The camera bracket under our drone's nose hangs at four points. Your part carries the front two.

Datum: the midpoint between two bosses on the hull's front, on their vertical face.
- Bosses: 7 mm across, 16 mm left and right of the datum, for 2.9 mm tapping screws.
- Bracket: a level 2 mm plate whose upper face lies 41 mm below the datum. Its holes for M3 screws, put in from below, are 29 mm ahead of the boss face and 37 mm left and right.

Camera and bracket weigh 1.1 kg. In a 3 g landing that makes 32 N, shared equally by the four points. There is no reach for a spanner above the plate. Rain and stones get at it. 20,000 a year; our press dies have two stations.

Each lower point carries 8 N, 29 mm ahead of the hull. That is light work for a bent strip, so this is one piece of 2 mm aluminium 5052, pierced and blanked in two stations, then bent and painted.

An upper bar, 8.5 mm high, joins both bosses and keeps the legs in line. From it two legs spread from 21.5 to 37 mm off centre. They lean forward by 32° and then level out onto the plate.

The legs are 9 mm wide at the top and 10 mm at their level feet. Where they spread, they measure 8.1 to 9 mm square to their edges. At their upper end, 8 N × 29 mm on a 9 × 2 mm section gives 39 MPa, well below what this alloy yields at.

The upper holes are 3.4 mm, wide enough to even out small errors. The lower ones are 4.2 mm and take pressed-in M3 clinch nuts, so the screws tighten from below without a spanner. Such a nut needs about 4.8 mm from the hole's centre to the sheet's edge. Feet 9 mm wide, like the legs' upper ends, would leave only 4.5 mm at each side, so the edge might bulge and the nut hold less well. That is why the feet are 10 mm wide, which leaves 5 mm.

The model, in CadQuery:

```python
"""Front hanger. The origin is the midpoint between the bosses, on their face; y points up and z ahead.

GIMBAL_Y, SPIDER_Z, HANGER_Y and HANGER_Z are places on the drone, where z points up and the nose to -y.
"""

import math
import cadquery as cq

SHEET, BEND_K, CLINCH_HOLE = 2, 0.38, 4.2
GIMBAL_Y = -139
SPIDER_Z = 242
SPIDER_HALF = 37
HANGER_X, HANGER_Y, HANGER_Z, HANGER_LEAN = 16, -147, 285, 32
sin, cos = (lambda a, f=f: f(math.radians(a)) for f in (math.sin, math.cos))


def both_sides(half):
    return [*half, *[(-x, y) for x, y in reversed(half)]]


def allowance(angle, t):
    """Flat length of a bend whose inner radius is the sheet's thickness."""
    return math.radians(abs(angle)) * t * (1 + BEND_K)


HANGER_TAB = 6
HANGER_RUN = (HANGER_Z - HANGER_TAB - 2 * SHEET - SPIDER_Z - SHEET) / cos(HANGER_LEAN)
HANGER_KNEE = HANGER_TAB + allowance(HANGER_LEAN, SHEET)
HANGER_HEEL = HANGER_KNEE + HANGER_RUN + allowance(90 - HANGER_LEAN, SHEET)
HANGER_TOE = HANGER_HEEL + HANGER_Y - 2 * SHEET - HANGER_RUN * sin(HANGER_LEAN) - GIMBAL_Y + SPIDER_HALF
# Where each bend starts, its angle, and the inner and outer x of the legs there
FRONT_HANGER_BENDS = [
    (-HANGER_KNEE - HANGER_RUN, 90 - HANGER_LEAN, SPIDER_HALF - 5, SPIDER_HALF + 5),
    (-HANGER_TAB, HANGER_LEAN, HANGER_X + 1, HANGER_X + 10),
]


def front_hanger_flat():
    knee, ankle, toe = -HANGER_KNEE - 2, 2 - HANGER_KNEE - HANGER_RUN, -HANGER_TOE - 5
    half = [
        (HANGER_X + 1, -4),
        (HANGER_X + 1, knee),
        (SPIDER_HALF - 5, ankle),
        (SPIDER_HALF - 5, toe),
        (SPIDER_HALF + 5, toe),
        (SPIDER_HALF + 5, ankle),
        (HANGER_X + 10, knee),
        (HANGER_X + 10, 4.5),
    ]
    legs = cq.selectors.BoxSelector((-100, -100, -1), (100, -5, SHEET + 1))
    crotch = cq.selectors.BoxSelector((-100, -4.5, -1), (100, -3.5, SHEET + 1))
    return (
        cq.Workplane("XY")
        .polyline(both_sides(half))
        .close()
        .extrude(SHEET)
        .edges("|Z").edges(legs).fillet(3)
        .edges("|Z").edges(crotch).fillet(1)
        .edges("|Z").edges(">Y").fillet(7)
        .faces(">Z").workplane(origin=(0, 0, 0))
        .pushPoints(both_sides([(HANGER_X, 0)]))
        .hole(2 * 1.7)
        .faces(">Z").workplane(origin=(0, 0, 0))
        .pushPoints(both_sides([(SPIDER_HALF, -HANGER_TOE)]))
        .hole(CLINCH_HOLE)
    )


t = SHEET
sheet = front_hanger_flat()
half_space = cq.Workplane("XY").box(200, 200, 200, centered=(True, False, True))

for start, angle, inner, outer in FRONT_HANGER_BENDS:
    run = allowance(angle, t)
    bend = (
        cq.Workplane("XZ", origin=(0, start, 0))
        .pushPoints(both_sides([((inner + outer) / 2, t / 2)]))
        .rect(outer - inner, t)
        .revolve(angle, (0, 2 * t), (-1, 2 * t))
    )
    flange = (
        sheet.cut(half_space.translate((0, start - run, 0)))
        .translate((0, run, 0))
        .rotate((0, start, 2 * t), (-1, start, 2 * t), angle)
    )
    sheet = sheet.intersect(half_space.translate((0, start, 0))).union(bend).union(flange)

result = sheet
```
